Twelve M10 × 60 cap screws of class 12.9 hold a robot's swivel reducer to its base. They go up through an aluminium deck 36 mm thick (A356-T6, yield about 165 MPa) into steel threads 22 mm deep. Each is tightened to about 50 kN, and the heads, 16 mm across, would sink into the casting. Please design what goes between heads and deck.

The screws stand evenly on a 145 mm circle, centred on the swivel's axis. The deck's underside has a milled flat, 178 mm across, round an opening of about 116 mm through which cables pass. The space is dry and closed. We build 120 robots a year.

A bare head bears on only 106 mm² round an 11 mm hole: 50 kN / 106 = 470 MPa, far over what the casting stands. One steel ring under all twelve heads spreads this, and goes on in one move where twelve loose washers would have to be held overhead.

It is 4 mm thick and runs from 125 to 165 mm in diameter, which keeps it on the flat and clear of the opening. The load spreads at about 45° to a 24 mm circle, trimmed by the ring's 20 mm width. That leaves some 320 mm², or about 155 MPa. The thickness also leaves 60 − 36 − 4 = 20 mm of screw in the thread, two diameters.

C45 plate is hard enough under the heads. Laser cutting gives the outline and the twelve 11 mm holes in one pass, with no tooling, and blackening keeps rust off.

The model, in CadQuery:

```python
"""Swivel pressure ring."""

import cadquery as cq

CLEAR = {3: 3.4, 4: 4.5, 5: 5.5, 6: 6.6, 8: 9, 10: 11, 16: 17.5}
RING_T = 4

R1_RING = (165, 125)

sizes = R1_RING
size = 10

result = (
    cq.Workplane("XY")
    .circle(sizes[0] / 2)
    .circle(sizes[1] / 2)
    .extrude(RING_T)
    .cut(
        cq.Workplane("XY")
        .polarArray(145 / 2, 15, 360, 12)
        .circle(CLEAR[size] / 2)
        .extrude(RING_T)
    )
)
```
